The countershaft of a two-stage reducer in a conveyor drum carries a gear and drives the drum's ring gear from an overhung end. Datum: the needle bearing's face on the ring gear's side.

- In order from the datum: needle bearing inner ring, 20 mm bore, 20 mm wide; gear, 16 mm bore, 17 mm; spacer, 6 mm; ball bearing, 12 mm bore, 8 mm. The stack must be held endwise.
- The gear slides on over a 5 x 5 x 14 mm parallel key.
- Ring gear: 69 teeth, module 1.25, profile shift +0.8, 85.8 mm bore, axis 32.5 mm away. It lies from 1.5 to 21.5 mm before the datum.
- The turning end flange begins 22.5 mm before the datum.
- Torque: 15.4 N m all day, 40.4 N m peak, both directions.
- Splashed with gear oil.
- 600 a year are needed.

With 69 ring teeth and 32.5 mm between the axes, the pinion has 69 - 2 x 32.5 / 1.25 = 17 teeth. It is cut in one piece with the shaft from 16MnCr5: turned, hobbed, case hardened and ground.

The profile shift of 0.8 raises the root diameter to 20.1 mm. The hob can then run out over the 20 mm bearing journal; without shift the root would be 18.1 mm and the hob would cut into it.

At the peak the teeth push with 40.4 / (0.0106 x cos 20°) = 4.06 kN, 21.3 mm from the needle bearing's middle. That bends the 20 mm journal with 86 N m, or about 110 MPa. The weakest place is the step to the keyed 16 mm seat. The ball bearing's middle lies 37 mm from the needle bearing's and 27 mm from the step, so up to 86 x 27 / 37 = 63 N m is left there, or about 156 MPa. If step and keyway triple it, that makes 470 MPa at the peak and 180 MPa all day, against about 500 MPa that 16MnCr5 bears in rotating bending. The peak leaves little to spare, so the step's inner corner, drawn sharp, must get a radius of 0.4 mm; the 0.5 mm chamfer in the gear's bore clears it. The step to the 12 mm seat, 10.5 mm from the ball bearing's middle, is drawn sharp too and bears up to 86 x 10.5 / 37 = 24.4 N m, or about 144 MPa. It must get the same radius, which ends 0.1 mm short of the spacer.

The diameters step down from 20 to 16 and 12 mm, so everything goes on from one end, up to the ends of the teeth. The 16 mm seat stops 0.5 mm short of the gear's end, so the spacer presses on the gear and not on the step. A groove after the ball bearing takes a circlip.

The model, in build123d:

```python
"""Pinion shaft."""

from math import acos, cos, degrees, pi, radians, sin, tan
from build123d import *

DRIVE_BORE = 20
JOURNAL = 15
REAR_BORE = 12
REAR_W = 8
NEEDLE_BORE = 20
NEEDLE_W = 20
PINION_CLIP = (11.5, 1)
CLIP_PLAY = 0.1
DRIVE_FIT, JOURNAL_FIT, REAR_FIT, NEEDLE_FIT = (d + 0.01 for d in (DRIVE_BORE, JOURNAL, REAR_BORE, NEEDLE_BORE))  # m5
MODULE_2 = 1.25
PINION_TEETH = 17
SHIFT_2 = 0.8
BACKLASH = 0.06
PINION_TIP_D, PINION_W = 25.5, 21
GEAR_BORE = 16
GEAR_L = 17
GEAR_FIT = GEAR_BORE - 0.01  # g6: the gear slides onto its key
SPACER_L = 6
KEY = 5
KEY_L = 14
KEY_IN_SHAFT = 3
GEAR_SEAT_END = NEEDLE_W + GEAR_L - 0.5
KEY_Z = (NEEDLE_W + GEAR_SEAT_END) / 2
REAR_Z = NEEDLE_W + GEAR_L + SPACER_L
PINION_END = REAR_Z + REAR_W + 3.5
UP = (Align.CENTER, Align.CENTER, Align.MIN)


def polar(r, angle):
    return r * cos(radians(angle)), r * sin(radians(angle))


def half_section(*corners):
    """Sketch to revolve about Z. A corner is (diameter, z), or (diameter, z, chamfer or fillet, size)."""
    with BuildSketch(Plane.XZ) as outline:
        Polygon(*[(d / 2, z) for d, z, *_ in corners], align=None)
        for d, z, blend, size in (corner for corner in corners if len(corner) == 4):
            blend(outline.vertices().sort_by_distance((d / 2, z, 0))[0], size)
    return outline.sketch


def gear_outline(module, teeth, shift=0, tip_d=None, root_d=None, backlash=BACKLASH):
    """Involute teeth of 20 degrees, the first one on +X."""
    base = module * teeth / 2 * cos(radians(20))
    tip = (tip_d or module * (teeth + 2 + 2 * shift)) / 2
    root = (root_d or module * (teeth - 2.5 + 2 * shift)) / 2
    half = (pi / 2 + 2 * shift * tan(radians(20)) - backlash / module) / teeth + tan(radians(20)) - radians(20)
    start = max(base, root)
    radii = [start + (tip - start) * (k / 4) ** 1.5 for k in range(5)]
    flank = [(r, degrees(half - tan(acos(base / r)) + acos(base / r))) for r in radii]
    foot, land, pitch = flank[0][1], flank[-1][1], 360 / teeth
    with BuildLine() as tooth:
        for side in (-1, 1):
            Spline(*[polar(r, side * angle) for r, angle in flank])
            if root < base:
                Line(polar(root, side * foot), polar(base, side * foot))
        CenterArc((0, 0), tip, -land, 2 * land)
        CenterArc((0, 0), root, foot, pitch - 2 * foot)
    return Face(Wire([edge.rotate(Axis.Z, k * pitch) for k in range(teeth) for edge in tooth.edges()]))


def make_ring(bore, outside, width, edge=0):
    with BuildPart() as ring:
        Cylinder(outside / 2, width, align=UP)
        Hole(bore / 2)
        if edge:
            chamfer(ring.edges().filter_by(GeomType.CIRCLE), edge)
    return ring.part


with BuildPart() as shaft:
    revolve(half_section(
        (0, 0), (NEEDLE_FIT, 0), (NEEDLE_FIT, NEEDLE_W, chamfer, 0.5), (GEAR_FIT, NEEDLE_W),
        (GEAR_FIT, GEAR_SEAT_END, chamfer, 0.5), (REAR_FIT, GEAR_SEAT_END),
        (REAR_FIT, PINION_END, chamfer, 1), (0, PINION_END)), Axis.Z)
    extrude(gear_outline(MODULE_2, PINION_TEETH, SHIFT_2, PINION_TIP_D), PINION_W, dir=(0, 0, -1))
    with Locations((0, 0, REAR_Z + REAR_W)):
        add(make_ring(PINION_CLIP[0], NEEDLE_BORE, PINION_CLIP[1] + CLIP_PLAY), mode=Mode.SUBTRACT)
    with BuildSketch(Plane.YZ.offset(GEAR_BORE / 2)):
        with Locations((0, KEY_Z)):
            SlotOverall(KEY_L, KEY, rotation=90)
    extrude(amount=-KEY_IN_SHAFT, mode=Mode.SUBTRACT)

result = shaft.part
```
